Between a robot's forearm and the reducer that rolls it, we need an adapter that also carries a cable tube. Zero is the reducer's output face; plus is toward the forearm.

The output is a 147 mm disc with twelve 5.5 mm holes on a 132 mm circle, at 15 degrees and every 30 from there. The forearm's root is 160 mm across, with M5 threads on the same pattern and two 6 mm dowel holes on that circle at 0 and 180 degrees. The tube is 34 mm outside, pressed in from the forearm's side. The fixed elbow's face lies at −6 mm, and the 1.5 mm gap round the disc is open to spatter there. The elbow has half of a 5 mm zero notch at 180 degrees, 80 mm from the axis.

Loads: 180 N m of roll, 545 N m of tilt. Yearly need: 300.

The part is a disc clamped between two faces, so it is turned from 6061-T6, 160 mm across to match the forearm and 8 mm thick.

A rim reaches 4 mm back round the output disc. Its 147.1 mm recess centres the part, and the rim covers the open gap, 2 mm from the elbow's face, so spatter has no straight way to the bearing.

Twelve plain holes let long M5 screws clamp reducer, adapter and forearm together. Tilt adds 4 × 545 / (12 × 0.132) = 1.4 kN to the most loaded screw, against about 6 kN of preload. Friction at 0.15 holds some 700 N m of roll. Two dowels are pressed into the disc and fix the forearm's angle.

The 34 mm bore grips the tube over 7.5 mm, behind a 0.5 mm lead-in. A half-round notch in the rim at 180 degrees completes the zero mark.

CAD program (CadQuery, mm):

```python
"""Roll flange."""

import cadquery as cq

WAVE_OUTPUT, WAVE_OUTPUT_CIRCLE = 147, 132
SCREW_CLEARANCE = 5.5
DOWEL = 6
NOTCH_W = 5
NOTCH_L = 15
NOTCH_DEPTH = 4
J4_ZERO_R = 80
ROLL_R, ROLL_T, ROLL_PILOT, ROLL_RECESS = 80, 8, 4, WAVE_OUTPUT + 0.1
J4_TUBE_D = 34

# (radius, z), with the corners broken
ROLL_PROFILE = [
    (J4_TUBE_D / 2, 0),
    (ROLL_RECESS / 2, 0),
    (ROLL_RECESS / 2, -ROLL_PILOT + 0.5),
    (ROLL_RECESS / 2 + 0.5, -ROLL_PILOT),
    (ROLL_R - 1, -ROLL_PILOT),
    (ROLL_R, -ROLL_PILOT + 1),
    (ROLL_R, ROLL_T - 1),
    (ROLL_R - 1, ROLL_T),
    (J4_TUBE_D / 2 + 0.5, ROLL_T),
    (J4_TUBE_D / 2, ROLL_T - 0.5),
]

# one half of the axis's zero mark, open toward the rim
zero_notch = (
    cq.Workplane("XY", origin=(-J4_ZERO_R - NOTCH_L / 2, 0, NOTCH_DEPTH - ROLL_PILOT))
    .slot2D(NOTCH_L + NOTCH_W, NOTCH_W)
    .extrude(-(NOTCH_DEPTH + 1))
)

flange = (
    cq.Workplane("XZ")
    .polyline(ROLL_PROFILE)
    .close()
    .revolve(360, (0, 0), (0, 1))
    # through both flanges into the forearm
    .faces(">Z")
    .workplane(origin=(0, 0, 0))
    .polarArray(WAVE_OUTPUT_CIRCLE / 2, 15, 360, 12)
    .hole(SCREW_CLEARANCE)
    .faces(">Z")
    .workplane(origin=(0, 0, 0))
    .pushPoints([(WAVE_OUTPUT_CIRCLE / 2, 0), (-WAVE_OUTPUT_CIRCLE / 2, 0)])
    .hole(DOWEL - 0.02)
    .cut(zero_notch)
)

result = flange
```
